This part holds a wafer by vacuum while a spin coater turns it. Datum: the spindle's top end.

- Work: a 150 mm wafer or a 100 mm square glass plate, up to 0.1 kg, touched only on its back, 6 mm above the datum. Resist at its edge must not reach the vacuum.
- Hold: -80 kPa comes up the spindle. A plate 0.5 mm off centre pulls with 35 N at 8,000 rpm; friction is 0.2.
- Spindle: 13.98 mm across, the top 12 mm 11.98 mm. It carries an O-ring 9 × 1.5, 4 mm down, and a cross pin 2 × 20 mm, 43 mm down.
- Torque: 0.6 N m at most.
- Pushed on and pulled off by hand, from any angle.
- Below, a fixed dome has a collar 29 to 47 mm across, its top 6 mm down. Drips must stay out of it.
- Acetone, PGMEA, resist.
- 150 yearly.

The face is 80 mm across, so a wafer overhangs by 35 mm and a plate by about 10 mm, clear of the vacuum. Acetal stands the solvents, is light to spin and is softer than wafer or glass. The chuck is turned, then milled.

Four ring grooves, a central eye and three spokes cover about 3,950 mm². At 0.08 MPa they press with 316 N; friction of 0.2 then holds 63 N, against 35 N. Lands of 1.5 mm support the work between the rings.

The hub reaches 58 mm down the spindle and guides the chuck in bores of 14 and 12 mm. Its lower end has 45° ramps and a funnel, which turn the pin into a 2.2 mm slot before the O-ring enters the 12 mm bore. So the user needn't aim.

A groove under the skirt, 26 to 50 mm across, runs over the dome's collar with 1.5 mm beside it. Drips fall from the 56 mm skirt, outside the collar.

CAD program (CadQuery, mm):

```python
"""Chuck. For a wafer 150 x 0.675 to SEMI M1. Its overhang keeps the resist from the vacuum, and takes tweezers in place of lift pins.

Z runs up from the hub's lower end, so the spindle's top end lies at z = 58. SPINDLE_TOP, CHUCK_TOP and CHUCK_Z are heights above the bench."""

import cadquery as cq

SPINDLE_TOP = 397
SPINDLE_D = 14
NOSE_D = 12
VACUUM_PORT = 3
CHUCK_TOP, CHUCK_D, CHUCK_RIM, HUB_D, HUB_L, HUB_DEPTH = 403, 80, 3, 24, 49, 58
CHUCK_Z = SPINDLE_TOP - HUB_DEPTH
CHUCK_H, RING_SEAT_L, RING_LEAD_L = CHUCK_TOP - CHUCK_Z, 8, 3
SKIRT_D, SKIRT_H = 56, 6
LABYRINTH_D = 38
LABYRINTH_W = 12
LABYRINTH_H = 5
GROOVE_W, GROOVE_LAND, GROOVE_DEPTH, SPOKE_W, SPOKE_ANGLES = 6, 1.5, 0.6, 2, (0, 60, 120)
GROOVE_RADII = [CHUCK_D / 2 + GROOVE_W / 2 - k * (GROOVE_W + GROOVE_LAND) for k in (4, 3, 2, 1)]
GROOVE_EYE = 2 * (GROOVE_RADII[0] - GROOVE_LAND) - GROOVE_W
PIN_D = 2
PIN_UP = 15
PIN_FUNNEL = 10
HUB_CREST = 0.6
PIN_SLOT_W = PIN_D + 0.2
PIN_SLOT_DEPTH = PIN_UP + 2


def chuck_section():  # the hub is guided over its whole length, with 0.02 to 0.04 of play, and seats on the spindle's end
    hub, skirt, rim, bore, seat, port = HUB_D / 2, SKIRT_D / 2, CHUCK_D / 2, SPINDLE_D / 2, NOSE_D / 2, VACUUM_PORT / 2
    step = HUB_DEPTH - RING_SEAT_L
    return cq.Workplane("XZ").polyline([
        (bore, 0), (hub, 0), (hub, HUB_L), (skirt, HUB_L), (skirt, HUB_L + SKIRT_H), (rim, CHUCK_H - CHUCK_RIM), (rim, CHUCK_H),
        (port, CHUCK_H), (port, HUB_DEPTH), (seat, HUB_DEPTH), (seat, step), (bore, step - RING_LEAD_L),
    ]).close()


hub, crest = HUB_D / 2, HUB_CREST / 2
body = chuck_section().revolve(360, (0, 0, 0), (0, 1, 0))

# runs over the dome's collar, so that drips leave the skirt outside it
labyrinth = (
    cq.Workplane("XY", origin=(0, 0, HUB_L))
    .circle((LABYRINTH_D + LABYRINTH_W) / 2)
    .circle((LABYRINTH_D - LABYRINTH_W) / 2)
    .extrude(LABYRINTH_H)
)
body = body.cut(labyrinth)

for side in (-1, 1):  # ramps and a funnel turn the drive pin into its slot before the O-ring grips
    ramp = (
        cq.Workplane("YZ")
        .polyline([(side * crest, 0), (side * (crest + hub), 0), (side * (crest + hub), hub)])
        .close()
        .extrude(HUB_D, both=True)
    )
    body = body.cut(ramp)
funnel = (
    cq.Workplane("XZ")
    .polyline([(-PIN_FUNNEL, 0), (PIN_FUNNEL, 0), (0, PIN_FUNNEL)])
    .close()
    .extrude(HUB_D, both=True)
)
pin_slot = cq.Workplane("XY").box(PIN_SLOT_W, 2 * HUB_D, PIN_SLOT_DEPTH, centered=(True, True, False))
body = body.cut(funnel).cut(pin_slot)

# vacuum grooves
top = cq.Workplane("XY", origin=(0, 0, CHUCK_H))
grooves = top.circle(GROOVE_EYE / 2).extrude(-GROOVE_DEPTH)
for r in GROOVE_RADII:
    grooves = grooves.union(top.circle(r + GROOVE_W / 2).circle(r - GROOVE_W / 2).extrude(-GROOVE_DEPTH))
for angle in SPOKE_ANGLES:
    spoke = top.rect(2 * GROOVE_RADII[-1], SPOKE_W).extrude(-GROOVE_DEPTH)
    grooves = grooves.union(spoke.rotate((0, 0, 0), (0, 0, 1), angle))

result = body.cut(grooves)
```
